- Function: leads surplus isopropyl alcohol from a return valve to a bulkhead fitting, on its way back to the drum.
- The valve ends in a 19.05 mm weld stub with a 1.6 mm wall. Its end is the datum, and it points sideways.
- The fitting's 3/4 in compression socket faces the rear, at the same height. The tube must end 80 mm to the side of the datum and 101 mm in front of it, with its last 24.4 mm in the socket. The nut backs off over 11 mm of thread.
- Each cabinet has one such place on the left and one on the right, in mirror image.
- Pressure: 6 bar at most, where the relief valve opens.
- High-purity solvent, 15 to 30 °C; no corrosion, no particles.
- Two per cabinet, 120 a year.

Valve and fitting lie at one height and at right angles, so a single bend joins them. The leg is 316L tube, 19.05 × 1.6 mm, bent once at 38 mm radius.

- **One piece for both sides.** The bend lies flat in one plane. Turned over, the left leg is the right one, so the shop bends a single pattern.
- **Straight ends.** The bend leaves 42 mm of straight tube beside the weld. Behind the fitting's nut it leaves 39 mm, enough for the nut to back off its 11 mm of thread.
- **Wall.** It is chosen to match the valve's stub for the orbital weld. Pressure asks far less: 0.6 MPa × 15.85 / (2 × 1.6) is 3 MPa.
- **Joints.** A bought elbow would need a weld at each end; the bent tube has one, at the valve. The other end is clamped, so it can be undone.

It can be electropolished before it is welded, to keep particles out of the drum.

The part in build123d (millimetres):

```python
"""Return leg."""

from build123d import *

TUBE = 50
LINER = 1.2
PARTITION = 750
PARTITION_FACE = PARTITION - LINER
SIDES = (-1, 1)
LINE, LINE_WALL, LINE_BEND = 19.05, 1.6, 38
PLATE_Y = PARTITION + TUBE
PLATE_T = 3
VALVE_BASE = 20
VALVE_END = 55
LINE_Y = PLATE_Y + PLATE_T + TUBE + VALVE_BASE
LINE_INSERTION = 24.4
BULKHEAD_ENDS = (31.5, -47.5)
VALVE_X = 145
RETURN_X = 280
BULKHEAD_FRONT, BULKHEAD_BACK = [PARTITION_FACE - end - side * LINE_INSERTION for end, side in zip(BULKHEAD_ENDS, SIDES)]
RETURN_LEG_ROUTE = [(VALVE_X + VALVE_END, LINE_Y, 0), (RETURN_X, LINE_Y, 0), (RETURN_X, BULKHEAD_BACK, 0)]
CUT = Mode.SUBTRACT


def about(origin, points):
    return [tuple(v - o for v, o in zip(point, origin)) for point in points]


route = RETURN_LEG_ROUTE
d = LINE
wall = LINE_WALL
radius = LINE_BEND

points = about(route[0], route)
with BuildPart() as piece:
    with BuildLine() as path:
        FilletPolyline(*points, radius=radius)
    with BuildSketch(Plane((0, 0, 0), z_dir=points[1])):
        Circle(d / 2)
        if wall:
            Circle(d / 2 - wall, mode=CUT)
    sweep(path=path.line)

result = piece.part
```
